A motor-driven crank presses accelerator pedals for testing, and this roller is what touches them. It turns freely on a steel shoulder screw, 9.98 mm in diameter, between two flat faces 50 mm apart; the outer face is the screw's 16 mm head. The pedal's tread is glass-filled nylon, 46 mm wide and centred between those faces. It pushes back with up to 30 N while it swings through 25°. At the start of the stroke the resting tread's face lies 12 mm from the screw's axis; elsewhere up to 28 mm of diameter is free around it. New pedals must leave unmarked, and no oil may reach them. Plan for 24 a year.

Unmarked pedals and no oil point to acetal: it is softer than a metal roller and runs dry on steel. The load is trivial, since 30 N over 9.98 × 49.7 mm of bore is 0.06 MPa. Turning from bar suits a plain ring in this number.

The length is 49.7 mm, which leaves 0.3 mm of end play between the faces. It covers the 46 mm tread with almost 2 mm to spare on each side, so no edge of the roller digs into it. The 10.1 mm bore has 0.12 mm of play on the screw, enough to turn freely.

At 24 mm outside, the roller just meets the resting tread at the start of the stroke. The wall is 7 mm thick, and away from the tread the roller stays 2 mm inside its free space. The outer edges carry 0.3 mm chamfers.

The part in CadQuery (millimetres):

```python
"""Roller."""

import cadquery as cq

PEDAL_W = 50
ROLLER_D = 24
ROLLER_AXLE = 10


def ring(bore, outside, length, edge=0.3):
    sleeve = cq.Workplane("XY").circle(outside / 2).extrude(length)
    if edge:
        sleeve = sleeve.edges("%CIRCLE").chamfer(edge)
    return sleeve.faces(">Z").workplane(origin=(0, 0, length)).hole(bore)


ROLLER = (ROLLER_AXLE + 0.1, ROLLER_D, PEDAL_W - 0.3)

result = ring(*ROLLER)
```
